- Front half of a drone's tilting camera housing; holds the lens module. 60,000 a year.
- Datum: the middle of the tilt axis, x along it, y toward the lens, z up. The back half meets it at y = 0.
- Module: board 14 x 12 x 1, its front face at y = 6; lens 8 across, ending at y = 14.1. It is glued in.
- A servo held by the back half reaches to y = 4, between x = -5.2 and 9.8, 8.2 high.
- Journals 5.6 across enter from both sides, to x = 12 and x = -13.
- Two 1.7 mm thread-forming screws come from behind at (x 11.7, z 6.4) and (-11.7, -6.4).
- Fork faces at x = ±15.3. Ahead of y = 8.2 the frame's underside is 11.5 above the axis. The fork stands on rubber dampers, and the ends of two hang down to 10.3 above the axis at (x ±7, y 10.6).
- Tilts 90° down. Light loads, but the nose takes knocks.

Splitting the housing through the tilt axis settles most of this shape. Each half then carries half of each 5.8 mm journal hole, which the mould forms without a slide, and the halves close round module and servo.

ABS with 1 mm walls is enough for a few grams and keeps the moving mass low. The box is 30 x 19 mm, which leaves 0.3 mm to the fork at each end of the axis, 2 mm under the frame and 1 mm to the dampers' ends. It is 11 mm deep, and a round nose 14 mm across runs on to y = 14.2, just past the lens, so the rim meets a flat obstacle first. It leads by only 0.1 mm, so a twig or a round branch can still touch the lens.

Four crosses stop the sensor board at y = 6 by its corners, where glue holds it, and an 8.15 mm bore centres the lens. Six small tongues, three at the top and three at the bottom, reach 1.2 mm into the back half and line it up. Each is the end of a rib that runs the full depth, so the mould's core draws straight out. One broad tongue at the top and one at the bottom would need solid roots, which thicken those walls from 1 mm to 2.2 mm over a width of 16 mm. Round posts would stand 2.2 mm thick on the 1 mm front, and with holes that end at y = 4.6 the screw bosses would be solid ahead of them, almost 5 mm thick. All of these would leave sink marks outside. So the ribs and crosses are at most 0.6 mm thick. The ribs have 0.5° of draft, as 1° would thin their ends to 0.2 mm instead of 0.4 mm. The screw holes run on to y = 9. That still leaves up to 2.5 mm beside the holes, so faint marks must be expected at those two corners. The holes' core pins, 1.35 mm across and 9 mm long, are slender enough to bend, so the mould must hold them as replaceable inserts. The screw bosses merge into opposite corners, clear of the module, so two screws close the whole housing.

CAD program (build123d, mm):

```python
"""Camera front."""

import math
from build123d import *

thin_wall = 1.0
draft = 1.0
boss_d = 3.6
pilot_d = 1.35
fit = 0.15                                         # play of a moulded hole on what enters it
camera_w = 30
camera_h = 19
camera_front = 11
camera_wall = thin_wall
camera_rib = 0.6                                   # thin enough not to sink the wall that it stands on
trunnion_d = 5.6
camera_screws = [(11.7, -6.4), (-11.7, 6.4)]


def slope(angle):
    return math.tan(math.radians(angle))


def rect(x0, x1, y0, y1, r=0):
    (x0, x1), (y0, y1) = sorted((x0, x1)), sorted((y0, y1))
    return [(x0, y0, r), (x1, y0, r), (x1, y1, r), (x0, y1, r)]


def outline(corners, z=0.0, inset=0.0):
    """Lines and arcs round anticlockwise corners (x, y, radius), moved in by inset. z may be a function of x and y."""
    lift = lambda p: Vector(p.X, p.Y, z(p.X, p.Y) if callable(z) else z)
    bends = []
    for before, (x, y, r), after in zip(corners[-1:] + corners[:-1], corners, corners[1:] + corners[:1]):
        u, v = (Vector(x, y) - Vector(*before[:2])).normalized(), (Vector(*after[:2]) - Vector(x, y)).normalized()
        turn = math.atan2(u.cross(v).Z, u.dot(v))
        inward = Vector(-u.Y - v.Y, u.X + v.X).normalized()
        p = Vector(x, y) + inward * (inset / math.cos(turn / 2))
        if not r:
            bends.append([lift(p)])
        elif abs(turn) < 1e-6:
            bends.append([lift(p - u * r), lift(p + v * r)])
        else:
            radius = max(r - math.copysign(1, turn) * inset, 0.3)
            back = radius * math.tan(abs(turn) / 2)
            bends.append([lift(p - u * back), lift(p + inward * math.copysign(radius / math.cos(turn / 2) - radius, turn)), lift(p + v * back)])
    edges = []
    for bend, following in zip(bends, bends[1:] + bends[:1]):
        if len(bend) > 1:
            edges.append(Edge.make_three_point_arc(*bend) if len(bend) == 3 else Edge.make_line(*bend))
        edges.append(Edge.make_line(bend[-1], following[0]))
    return Wire(edges)


def slab(corners, *levels):
    """A ruled loft through levels (z, inset), or (z, inset, corners) where the plan changes."""
    return Solid.make_loft([outline(level[2] if len(level) > 2 else corners, *level[:2]) for level in levels], ruled=True)


def drafted(corners, z0, z1, angle=draft, inset=0.0):
    """A plan at z0, narrowing toward z1."""
    return slab(corners, (z0, inset), (z1, inset + abs(z1 - z0) * slope(angle)))


def block(x0, x1, y0, y1, z0, z1, r=0, angle=0):
    return drafted(rect(x0, x1, y0, y1, r), z0, z1, angle)


def post(at, d, z0, z1, angle=draft):
    """A round boss or core pin from z0 to its tip at z1, where it is d across."""
    base, height = Plane((*at, z0), z_dir=(0, 0, z1 - z0)), abs(z1 - z0)
    return Solid.make_cone(d / 2 + height * slope(angle), d / 2, height, base) if angle else Solid.make_cylinder(d / 2, height, base)


def bore(at, d, z0, z1):
    return post(at, d, z0, z1, 0)


def turned(*profile, at=(0, 0)):
    """A profile of (r, z) revolved about a vertical axis."""
    return Pos(*at) * Solid.revolve(Face(Wire.make_polygon([(r, 0, z) for r, z in profile])), 360, Axis.Z)


def pilot(at, z0, z1, d=pilot_d):
    """A blind hole for a thread-forming screw, with a lead-in at its mouth z0."""
    way = math.copysign(1, z1 - z0)
    return turned((0, z0 - way), (d / 2 + 0.2, z0 - way), (d / 2 + 0.2, z0), (d / 2, z0 + 0.3 * way), (d / 2, z1), (0, z1), at=at)


def cut(*tools):
    add(list(tools), mode=Mode.SUBTRACT)


along_x = Plane.YZ                                 # local x, y, z lie along y, z, x
along_y = Plane((0, 0, 0), x_dir=(1, 0, 0), z_dir=(0, 1, 0))   # local x, y, z lie along x, -z, y
camera_plan = rect(-camera_w / 2, camera_w / 2, -camera_h / 2, camera_h / 2, 4)
lens_d = 8
sensor_y = 5


def camera_front_body(t=0.0):
    return along_y * slab(camera_plan, (-t, t), (camera_front - 2 - 0.4 * t, t + 0.17), (camera_front - t, 2 + 0.4 * t))


def trunnion_holes():
    return [along_x * bore((0, 0), trunnion_d + 0.2, side * (camera_w / 2 - 2), side * (camera_w / 2 + 1)) for side in (1, -1)]


with BuildPart() as part:
    add(camera_front_body())
    cut(camera_front_body(camera_wall))
    add(along_y * turned((0, camera_front - 0.5), (7, camera_front - 0.5), (6.9, camera_front + 2.6), (6.3, camera_front + 3.2), (0, camera_front + 3.2)))
    cut(along_y * turned((0, camera_front - 2), (5.8, camera_front - 2), (5.7, camera_front + 1.6), ((lens_d + fit) / 2, camera_front + 1.6), ((lens_d + fit) / 2, camera_front + 2.6), (5.4, camera_front + 3.3), (0, camera_front + 3.3)))
    # crosses for the sensor board's corners
    add([along_y * block(x - u, x + u, z - v, z + v, camera_front - 0.5, sensor_y + 1, angle=draft)
         for x in (-6.2, 6.2) for z in (-5.2, 5.2) for u, v in ((1.2, camera_rib / 2), (camera_rib / 2, 1.2))])
    # ribs that end in tongues, which locate the back; half the usual draft keeps their ends 0.4 thick
    for way in (1, -1):
        for x in (-7.4, 0, 7.4):
            add(along_y * block(x - camera_rib / 2, x + camera_rib / 2, way * (camera_h / 2 - 0.6), way * (camera_h / 2 - camera_wall - 1.4), camera_front - 0.8, 0, angle=draft / 2) & camera_front_body(camera_wall / 2))
            add(along_y * block(x - 0.2, x + 0.2, way * (camera_h / 2 - camera_wall - 0.1), way * (camera_h / 2 - camera_wall - 1.2), 0.1, -1.2))
    # bosses in two corners for the back's screws
    for x, z in camera_screws:
        corner = block(x, math.copysign(camera_w / 2, x), z, math.copysign(camera_h / 2, z), 0, camera_front, angle=draft)
        add((along_y * post((x, z), boss_d, camera_front, 0).fuse(corner)) & camera_front_body(camera_wall / 2))
        cut(along_y * pilot((x, z), 0, camera_front - 2))      # runs on past the screw to core the boss
    cut(*trunnion_holes())

result = part.part
```
